Your part takes the motor's torque into a floating coupling: 1.24 N m rated and 5.3 for a moment, up to 5,500 rpm. Measure z from the hub's motor end, towards the output.

The motor shaft is 14, with a 5 x 5 key to DIN 6885. An end screw holds the hub through a washer up to 20 x 3. Screw heads of another part begin at z = 20, and the washer must stay clear of them.

The coupling's slider has its front face at z = 15.5. Two lugs on it, 5.97 wide and 1.8 high, lie on one diameter and reach out to 36. Slider and cam have 25.6 bores and must float 0.3 each way round the hub.

A 25 x 35 x 1 washer bears on the cam at z = 4, and a DIN 471 circlip, 25 x 1.2, must hold it from the motor side. The washer is made up in steps of 0.1, to leave the coupling 0.2 of end play. Volume is 3,000 a year.

The torque is small, so plain C45 bar is enough. Bore and shank are turned in one chucking to run true, then the slot is milled and the keyway broached.

A 25 shank gives cam and slider their 0.3 of float. Right behind the flange it has a relief, 24.4 across and 1 wide, with a 0.3 radius in the corner and a 45 degree run-out. On a plain shank that radius catches the sharp edge of the slider's bore, and leaves the slider 0.23 of float at 0.1 off the flange and none against it. In the relief the radius ends at 25 across, so the slider keeps its 0.3 even there. Between relief and counterbore, 2.0 of wall remains. The circlip's groove is 23.9 across and starts at z = 3, directly behind the washer. At the keyway's corners, 2.3 of wall remains under it.

The flange is 36 across, to cover the lugs' full length, and 3 thick. Its back face is at z = 15.6, 0.1 off the slider. A 6 mm slot runs right across it, at right angles to the keyway's direction, and leaves the lugs 0.03 of play.

A counterbore, 21 x 2.5, sinks the end washer. Even a 3 mm washer then ends at z = 19.1, 0.9 short of the screw heads.

CAD program (FreeCAD, mm):

```python
"""Input hub. Here z = 0 lies 17.5 from the hub's motor end, towards the output."""

import math

import FreeCAD as App
import Part
from FreeCAD import Vector

CAM_BOSS_Z = -4
CAM_RECESS_Z = -13.5
HUB_D, HUB_END_Z, HUB_FLANGE_T = 25, -17.5, 3
HUB_RELIEF_D, HUB_RELIEF_W = 24.4, 1  # behind the flange: keeps the corner's radius clear of the slider's bore
OLDHAM_D, SLIDER_T = 36, 2
SLOT_W = 6
HUB_FLANGE_Z = CAM_BOSS_Z + SLIDER_T + 0.1
HUB_TOP_Z = HUB_FLANGE_Z + HUB_FLANGE_T
HUB_SLOT_Z = HUB_FLANGE_Z - 0.3
SHAFT_D, KEY_W, KEY_TO = 14, 5, 9.3  # motor shaft 14 with a DIN 6885 key 5 x 5; its end screw and washer hold the hub along it
END_WASHER_BORE, END_WASHER_Z = 21, HUB_TOP_Z - 2.5  # sinks an end washer of up to 20 x 3 clear of the screw heads in front of the hub
WASHER_T = 1
CLIP_GROOVE_D = 23.9
CLIP_GROOVE_W = 1.3
CLIP_Z = CAM_RECESS_Z - WASHER_T


def C(size):
    """A chamfer on a corner of a section."""
    return "chamfer", size


def R(size):
    """A radius on a corner of a section."""
    return "radius", size


HUB_OUTSIDE = [(OLDHAM_D, HUB_TOP_Z, C(0.3)), (OLDHAM_D, HUB_FLANGE_Z, C(0.3)), (HUB_RELIEF_D, HUB_FLANGE_Z, R(0.3)),
               (HUB_RELIEF_D, HUB_FLANGE_Z - HUB_RELIEF_W + 0.3), (HUB_D, HUB_FLANGE_Z - HUB_RELIEF_W), (HUB_D, HUB_END_Z, C(0.5))]
HUB_INSIDE = [(END_WASHER_BORE, HUB_TOP_Z, C(0.3)), (END_WASHER_BORE, END_WASHER_Z, R(0.5)), (SHAFT_D, END_WASHER_Z, C(0.5)), (SHAFT_D, HUB_END_Z, C(0.5))]


def section(outside, inside=()):
    """The half section of a turned piece, in the XZ plane. Corners with a chamfer or radius are square."""
    corners = [*outside, *reversed(inside)]
    points = [Vector(d / 2, 0, z) for d, z, *_ in corners]
    edges = []
    first = last = None
    for i, (d, z, *edge) in enumerate(corners):
        corner = points[i]
        start = end = corner
        middle = None
        for kind, size in edge:
            back = (points[i - 1] - corner).normalize()
            ahead = (points[(i + 1) % len(points)] - corner).normalize()
            start, end = corner + back * size, corner + ahead * size
            if kind == "radius":
                middle = corner + (back + ahead) * (size * (1 - math.sqrt(0.5)))
        if last is None:
            first = start
        else:
            edges.append(Part.LineSegment(last, start).toShape())
        if middle is not None:
            edges.append(Part.Arc(start, middle, end).toShape())
        elif edge:
            edges.append(Part.LineSegment(start, end).toShape())
        last = end
    edges.append(Part.LineSegment(last, first).toShape())
    return Part.Face(Part.Wire(edges))


blank = section(HUB_OUTSIDE, HUB_INSIDE)
hub = blank.revolve(Vector(0, 0, 0), Vector(0, 0, 1), 360)

groove_base = Vector(0, 0, CLIP_Z - CLIP_GROOVE_W)
clip_groove = Part.makeCylinder(OLDHAM_D / 2, CLIP_GROOVE_W, groove_base).cut(
    Part.makeCylinder(CLIP_GROOVE_D / 2, CLIP_GROOVE_W, groove_base))
hub = hub.cut(clip_groove)

slot = Part.makeBox(SLOT_W, 2 * OLDHAM_D, HUB_TOP_Z - HUB_SLOT_Z, Vector(-SLOT_W / 2, -OLDHAM_D, HUB_SLOT_Z))
hub = hub.cut(slot)

keyway = Part.makeBox(KEY_TO, KEY_W, HUB_TOP_Z - HUB_END_Z, Vector(0, -KEY_W / 2, HUB_END_Z))
hub = hub.cut(keyway)

result = hub.removeSplitter()
Part.show(result)
```
